Front right upright of a switchgear cell, 1,860 mm high; it carries a 16 kg door. 600 a year, damp indoor room. Measure in and back from the outer front edge, up from the floor.
- Sill (96 high) and header (80 high) end 42.5 in, flush in front. Plates behind have 5 mm holes at in/up 15/15, 15/81, 55/111, 115/111; in/down from the top 15/15, 15/65, 55/95, 115/95.
- Door edge: 149 in, flush. Hinge leaves, 148 to 168 in, seat 24 back at heights 248, 938, 1,628; M5 studs 160 in, 30 above and below.
- Side members: 0 to 120, 880 to 930, 1,420 to 1,470, 1,780 to 1,860. Their webs run on inside the outer wall, 5 short of these edges above and below. Flanges start 50.5 back. Holes 5 mm, 16 and 34 back, 15 from the members' edges; at mid-height on the 50s.
- Next cell touches outside: M10, 25 back, at 200, 1,050, 1,700.
- Door's earth stud M6: at 320.

The post must give a flush front, a deep seat for the hinges and a smooth outer side. One galvanised 2 mm sheet, punched and folded four times, does all three without welding or later coating.

From the outer edge, the face runs 145 mm in, which leaves the door 4 mm. It then turns back 24 mm to the hinge seat and in again by 23 mm, so the rebate ends level with the leaves at 168. The outer wall is 50 deep, up to the side members' flanges, and ends in a 32 mm lip that stiffens it and takes the earth stud.

At both ends the face is cut back to a 42 mm strip, so that sill and header lie flush. Slits beside the lip let the side webs pass inside the wall. Their rivet holes are countersunk 9.5 mm wide at 120 degrees, because the next cell lies against them.

The model, in CadQuery:

```python
"""Right post."""

import cadquery as cq

WIDTH = 1000
FRAME_H = 1860
HALF = WIDTH / 2
T = 2
BEND_R = 2
SEAM = 0.5  # between edges that butt
EAR = BEND_R + T + 1  # a flat ear or a relief keeps this far from the outside of a bend
RIVET_HOLE = 5
M6_STUD = 6
M5_HOLE = 5.5
M10_HOLE = 11
SIDES = (-1, 1)
POST_FACE, POST_STRIP, REVEAL, REBATE = 145, 42, 24, 23
POST_D, LIP = 50, 32
SILL_H, HEADER_H = 96, 80
HEADER_Z = FRAME_H - HEADER_H
MARGIN = 15  # rivet to edge
CORNER_COLUMNS = (MARGIN, 55, 115)
ROW_Z = (200, 1050, 1700)  # M10 bolts to the next cell
BASE_H = 120
SIDE_RAIL_H = 50
SIDE_RAIL_Z = (880, 1420)
SIDE_MEMBERS = [(0, BASE_H), *[(z, SIDE_RAIL_H) for z in SIDE_RAIL_Z], (HEADER_Z, HEADER_H)]  # lower edge and height
SIDE_RIVET_PITCH = 18
SINK_D, SINK_ANGLE = 9.5, 120  # the side rivets lie flush, so that cells close up in a row
PIN_IN = 9
LEAF_STUD_X = 2
LEAF_PITCH = 30
DOOR_GAP = 4
DOOR_Z = (HEADER_Z + SILL_H) / 2
DOOR_HINGES = (-690, 0, 690)
POST_BOND_Z = 320


def upright_at(corners):
    """Test for the upright edges that stand on the given corners of the section."""
    return lambda e: (round(e.Center().x), round(e.Center().y)) in corners


def holes(body, d, plane, points):
    """Round holes through the one wall that starts at the plane."""
    return body.copyWorkplane(plane).pushPoints(points).hole(d, 2 * T)


def corner_rivets(height):
    """Rivets of a front corner that lie in the post, from the cell's corner."""
    rows = (MARGIN, height - MARGIN)
    return [(MARGIN, z) for z in rows] + [(x, height + MARGIN) for x in CORNER_COLUMNS[1:]]


def side_rivets(height):
    """Rivets at one end of a side member: across the post's side wall, and up from the member's lower edge."""
    rows = (MARGIN, height - MARGIN) if height > SIDE_RAIL_H else (height / 2,)
    return [((POST_D + s * SIDE_RIVET_PITCH) / 2, z) for s in SIDES for z in rows]


SIDE_RIVETS = [(y, low + z) for low, height in SIDE_MEMBERS for y, z in side_rivets(height)]

# folded section, from the lip round to the rebate and back
section = [
    (-LIP, POST_D),
    (0, POST_D),
    (0, 0),
    (-POST_FACE, 0),
    (-POST_FACE, REVEAL),
    (-POST_FACE - REBATE, REVEAL),
    (-POST_FACE - REBATE, REVEAL + T),
    (-POST_FACE + T, REVEAL + T),
    (-POST_FACE + T, T),
    (-T, T),
    (-T, POST_D - T),
    (-LIP, POST_D - T),
]
outer_corners = [(0, POST_D), (0, 0), (-POST_FACE, 0), (-POST_FACE + T, REVEAL + T)]
inner_corners = [(-T, POST_D - T), (-T, T), (-POST_FACE + T, T), (-POST_FACE, REVEAL)]

post = (
    cq.Workplane("XY")
    .polyline(section)
    .close()
    .extrude(FRAME_H)
    .edges("|Z")
    .filter(upright_at(outer_corners))
    .fillet(BEND_R + T)
    .edges("|Z")
    .filter(upright_at(inner_corners))
    .fillet(BEND_R)
)

for low, high in ((0, SILL_H + SEAM), (HEADER_Z - SEAM, FRAME_H)):  # sill and header lie flush in these
    post = post.cut(
        cq.Workplane("XY", origin=(-HALF, 0, low)).box(HALF - POST_STRIP, POST_D, high - low, centered=False)
    )

front = cq.Workplane("XZ")
post = holes(post, RIVET_HOLE, front, [(-x, z) for x, z in corner_rivets(SILL_H)])
post = holes(post, RIVET_HOLE, front, [(-x, FRAME_H - z) for x, z in corner_rivets(HEADER_H)])

hinge_x = POST_FACE + DOOR_GAP + PIN_IN + LEAF_STUD_X
post = holes(
    post,
    M5_HOLE,
    cq.Workplane("XZ", origin=(0, REVEAL, 0)),
    [(-hinge_x, DOOR_Z + z + k * LEAF_PITCH) for z in DOOR_HINGES for k in (-1, 0, 1)],
)

# in the side wall: slits beside the lip for the side members, their countersunk holes, and the holes to the next cell
for low, height in SIDE_MEMBERS:
    post = post.cut(
        cq.Workplane("XY", origin=(-EAR, POST_D - EAR, low)).box(EAR, 2 * EAR, height, centered=False)
    )
side = cq.Workplane("YZ")
post = post.copyWorkplane(side).pushPoints(SIDE_RIVETS).cskHole(RIVET_HOLE, SINK_D, SINK_ANGLE, 2 * T)
post = holes(post, M10_HOLE, side, [(POST_D / 2, z) for z in ROW_Z])

post = holes(post, M6_STUD, cq.Workplane("XZ", origin=(0, POST_D - T, 0)), [(-LIP / 2, POST_BOND_Z)])

result = post
```
